One end piece is wanted for both ends of our air and nitrogen tanks: four per machine, 600 a year.

The shell is a pipe of 273 mm outside diameter and 4 mm wall, already bevelled for its seam; its edge is zero. A socket of 40 mm diameter sits on the axis of every head. On the lower head three legs stand at radii of 60 to 110 mm, and on the upper one two lifting lugs at 65 to 105 mm.

Height is tight below. The lower socket is 30 mm long, ends flush inside so that the tank drains dry, and on the air tank carries a drain valve 52 mm high with a 14 mm thread. The deck lies 170 mm from zero, and the valve must unscrew in place.

The relief valve opens at 1.1 MPa. Each change-over, 514,000 a year, dips the pressure by up to 0.25 MPa.

Space under the tank picks the shape. With a crown radius equal to the diameter and a knuckle of a tenth of it, the head is 73 mm high. Socket and valve then end 20 mm above the deck, enough to run off a 14 mm thread. A rounder crown of 0.8 diameters, with a 0.154 knuckle, would leave about 3 mm.

The flat form costs stress in the knuckle. With the usual factor of 1.6, a 4 mm wall sees 1.1 x 269 x 1.6 / (2 x 4) = 59 MPa at relief pressure, and P355 carries that easily. The regular dips of 0.25 MPa swing it by only 13 MPa.

The crown stays spherical out to a radius of 121 mm, so legs and lugs stand clear of the knuckle. The edge stays square, since the shell has the bevel.

The dome is spun from a flat blank, whose 40 mm centre hole takes the socket.

The model, in CadQuery:

```python
"""Tank head."""

import math
import cadquery as cq

TOWER_D = 406.4
TANK_D = 273
TANK_T = 4
HEAD_FORM = {TOWER_D: (0.8, 0.154, 25), TANK_D: (1, 0.1, 20)}  # DIN 28013 and DIN 28011: crown and knuckle radius in diameters, straight rim
SOCKET_D = 40


def polar(r, angle, about=(0, 0)):
    return about[0] + r * math.cos(math.radians(angle)), about[1] + r * math.sin(math.radians(angle))


def crown_z(d, r, inset=0):
    """Height of a dished head's crown over its edge, at radius r."""
    crown, knuckle, rim = HEAD_FORM[d]
    return rim - d * math.sqrt((crown - knuckle) ** 2 - (0.5 - knuckle) ** 2) + math.sqrt((crown * d - inset) ** 2 - r * r)


def dome(d, inset=0):
    """Half section of the room under a dished head."""
    crown, knuckle, rim = HEAD_FORM[d]
    centre, r, sweep_angle = ((0.5 - knuckle) * d, rim), knuckle * d - inset, math.degrees(math.acos((0.5 - knuckle) / (crown - knuckle)))
    return (
        cq.Workplane("XZ")
        .moveTo(0, 0)
        .lineTo(d / 2 - inset, 0)
        .lineTo(d / 2 - inset, rim)
        .threePointArc(polar(r, sweep_angle / 2, centre), polar(r, sweep_angle, centre))
        .threePointArc((d / 4, crown_z(d, d / 4, inset)), (0, crown_z(d, 0, inset)))
        .close()
    )


d = TANK_D
t = TANK_T

result = (
    dome(d).revolve(360, (0, 0), (0, 1))
    .cut(dome(d, t).revolve(360, (0, 0), (0, 1)))
    .cut(cq.Workplane("XY").circle(SOCKET_D / 2).extrude(d))
)
```
